Design the block that holds the control spool of a hydraulic hammer, on the flat of its cylinder. 60 a year.

Heights run from the cylinder's upper end, on its centreline unless noted. The cylinder's face has 22 mm ports at 110 (above the striker) and 360 (below), a 10 mm signal port at 285, 30 to one side, and a 10 mm drain at 255, 30 to the other. In line with the drain, at 61 and 397, open two 5 mm drillings that bring the leakage from the striker's seals; they too must always reach the return. Line pressure must always reach the lower port, the accumulator and the spool's small end.

The spool is 171 long and moves 28. It has a 34 mm head and 28 mm lands. A 52 mm waist, 56 from its head end, joins the upper port to pressure or return. The signal acts on the head.

A flanged accumulator sits outside at 290, with M12 screws at ±95 and ±50. G 3/4 hoses bring pressure and return. Depth available: 103 mm. Peaks: 170 bar.

The passages are straight drillings and two milled slots in one block of heat-treated 42CrMo4, 95 × 130 × 420 mm, milled from flat bar.

The spool's axis lies 30 mm from the joint face. Return, upper port and pressure open into its bore at 72, 110 and 148 mm. The 52 mm waist then spans either the first two or the last two, depending on where the spool stands. Both bore diameters, 28 and 34 mm, are honed in one holding, so the spool can't bind.

A 24.5 mm gallery, drilled from the far end at 65 mm depth, links pressure port, accumulator and lower port. A cross-drilling at 218 mm takes the same pressure to the spool's small end. Between gallery and spool bore 8.7 mm of steel remain.

Signal and drain run in 10 mm slots milled into the joint face, which the cylinder closes. The drain's slot, from 21 to 405 mm, also takes in both leak drillings. O-ring grooves surround them. Eight M12 screws hold the block, and four of them also hold the accumulator.

The model, in build123d:

```python
"""Valve housing. Line pressure always stands under the striker and on the spool's small end. Near the top the striker lets it into the pilot channel,
which throws the spool and puts it on the upper land too; just before the blow the striker's groove drains that channel, and the spool goes back."""

import math
from collections import namedtuple
from build123d import *

THREADS = {
    "M6": (6, 1, 5), "M8": (8, 1.25, 6.8), "M10": (10, 1.5, 8.5), "M12": (12, 1.75, 10.2), "M16": (16, 2, 14),
    "M20": (20, 2.5, 17.5), "M24": (24, 3, 21), "M10x1": (10, 1, 9), "M30x2": (30, 2, 28), "M36x2": (36, 2, 34),
    "G1/4": (13.2, 1.337, 11.8), "G1/2": (21, 1.814, 19), "G3/4": (26.4, 1.814, 24.5),  # ISO 228 oil ports
}
UP = (0, 0, 1)
DOWN = (0, 0, -1)
RIGHT = (1, 0, 0)
LEFT = (-1, 0, 0)
Hose = namedtuple("Hose", "thread stud hexagon d bore rise reach")  # rise and reach: an elbow's legs
LARGE = Hose("G3/4", 14, 32, 30, 19, 90, 110)
CYLINDER_L = 500
GALLERY_L = 30
SLEEVE_L = 95
CUSHION = 30
UPPER_PORT, LOWER_PORT, PORT_D = SLEEVE_L + GALLERY_L / 2, CYLINDER_L - SLEEVE_L - CUSHION - GALLERY_L / 2, 22
PILOT_Y = 30
CHANNEL = 10
CHANNEL_END = 400
VALVE_L, VALVE_T, VALVE_W, SPOOL_X, GALLERY_X, DRAIN_X = 420, 95, 130, 30, 65, 55
PILOT_END, RETURN_PORT, PRESSURE_PORT, BIAS_PORT, ACCUMULATOR_PORT = 26, 72, 148, 218, 290
FACE_GROOVE = (2.3, 4)
PORT_RING = 30
CHANNEL_RING = 9
SPOOL_D = 28
SPOOL_HEAD = 34
SPOOL_STROKE = 28
SPOOL_BORE_END = 226
SPOOL_Z = (14, 22, 36, 70, 122, 136, 162, 185)  # where stop, head, land, waist, land, waist and guide begin, and the end
PLUG_SINK = 4
VALVE_BOLTS = [(y, z) for z in (45, 135) for y in (-50, 50)]
ACCUMULATOR_BOLTS = [(y, z) for z in (-95, 95) for y in (-50, 50)]  # they go through the valve housing, and hold it too


def section(*points):
    """Half the section of a turned piece, from (diameter, z) points."""
    with BuildSketch(Plane.XZ) as half:
        Polygon(*[(d / 2, z) for d, z in points], align=None)
    return half.sketch


Drilling = namedtuple("Drilling", "at along d depth thread thread_depth")


def drilled(at, along, d, depth):
    return Drilling(at, along, d, depth, None, 0)


def tapped(at, along, thread, thread_depth, depth=0):
    _, pitch, core = THREADS[thread]
    return Drilling(at, along, core, depth or round(thread_depth + 3 * pitch), thread, thread_depth)


def drills(holes):
    """What drills and taps take away: holes under 28 end in the drill's point, larger ones flat."""
    solids = []
    for hole in holes:
        point = hole.d / 2 / math.tan(math.radians(59)) if hole.d < 28 else 0
        major = THREADS[hole.thread][0] if hole.thread else hole.d
        mouth = [(major, -1), (major, hole.thread_depth), (hole.d, hole.thread_depth)] if hole.thread else [(hole.d, -1)]
        half = section((0, -1), *mouth, (hole.d, hole.depth), (0, hole.depth + point)).face()
        solids.append(Plane(origin=hole.at, z_dir=hole.along).location * Solid.revolve(half, 360, Axis.Z))
    return solids


THROUGH_BOLTS = VALVE_BOLTS + [(y, ACCUMULATOR_PORT + z) for y, z in ACCUMULATOR_BOLTS]
CHANNEL_L, CHANNEL_Z = CHANNEL_END - PILOT_END, (CHANNEL_END + PILOT_END) / 2
CROSSINGS = [(SPOOL_X, 1, PILOT_END), (DRAIN_X, -1, RETURN_PORT)]  # from each channel inward: to the spool's head, and to the return port
VALVE_HOLES = [
    tapped((SPOOL_X, 0, 0), UP, "M36x2", SPOOL_Z[0] + 4, SPOOL_Z[1]),
    tapped((GALLERY_X, 0, VALVE_L), DOWN, LARGE.thread, 18, VALVE_L - PRESSURE_PORT + 4),
    *[tapped((VALVE_T, 0, z), LEFT, LARGE.thread, 18, VALVE_T - SPOOL_X - 2) for z in (RETURN_PORT, PRESSURE_PORT)],
    drilled((VALVE_T, 0, ACCUMULATOR_PORT), LEFT, PORT_D, VALVE_T - GALLERY_X),
    tapped((VALVE_T - PLUG_SINK, 0, BIAS_PORT), LEFT, "G1/4", 14, VALVE_T - PLUG_SINK - SPOOL_X),
    *[drilled((0, k * PILOT_Y, z), RIGHT, CHANNEL, x + 1) for x, k, z in CROSSINGS],
    *[tapped((x, k * VALVE_W / 2, z), (0, -k, 0), "G1/4", 14, VALVE_W / 2 - 6) for x, k, z in CROSSINGS],
    drilled((0, 0, UPPER_PORT), RIGHT, PORT_D, SPOOL_X - 2), drilled((0, 0, LOWER_PORT), RIGHT, PORT_D, GALLERY_X),
    *[drilled((VALVE_T, y, z), LEFT, 13.5, VALVE_T + 2) for y, z in THROUGH_BOLTS]]
PLUG_RECESS = drilled((VALVE_T, 0, BIAS_PORT), LEFT, PORT_RING, PLUG_SINK)
RECESSES = [drilled((0, 0, z), RIGHT, PORT_RING, FACE_GROOVE[0]) for z in (UPPER_PORT, LOWER_PORT)]
SPOOL_BORES = [drilled((SPOOL_X, 0, 0), UP, d, end)  # the drill, and the two diameters that are honed together
               for d, end in ((SPOOL_D - 0.5, SPOOL_BORE_END + 3), (SPOOL_D, SPOOL_BORE_END), (SPOOL_HEAD, SPOOL_Z[2] + SPOOL_STROKE))]


def channel_groove(width):
    with BuildSketch() as face:
        SlotCenterToCenter(CHANNEL_L, 2 * CHANNEL_RING + width, rotation=90)
        SlotCenterToCenter(CHANNEL_L, 2 * CHANNEL_RING - width, rotation=90, mode=Mode.SUBTRACT)
    return face.sketch


middles = [(k * PILOT_Y, CHANNEL_Z) for k in (-1, 1)]
with BuildPart() as housing:
    Box(VALVE_T, VALVE_W, VALVE_L, align=(Align.MIN, Align.CENTER, Align.MIN))
    with BuildSketch(Plane.YZ), Locations(*middles):
        SlotCenterToCenter(CHANNEL_L, CHANNEL, rotation=90)
    extrude(amount=CHANNEL, mode=Mode.SUBTRACT)
    for at in middles:
        extrude(channel_groove(FACE_GROOVE[1]).moved(Plane.YZ.location * Pos(*at)), FACE_GROOVE[0], dir=RIGHT, mode=Mode.SUBTRACT)
    add(drills([*SPOOL_BORES, *RECESSES, PLUG_RECESS, *VALVE_HOLES]), mode=Mode.SUBTRACT)

result = housing.part
```
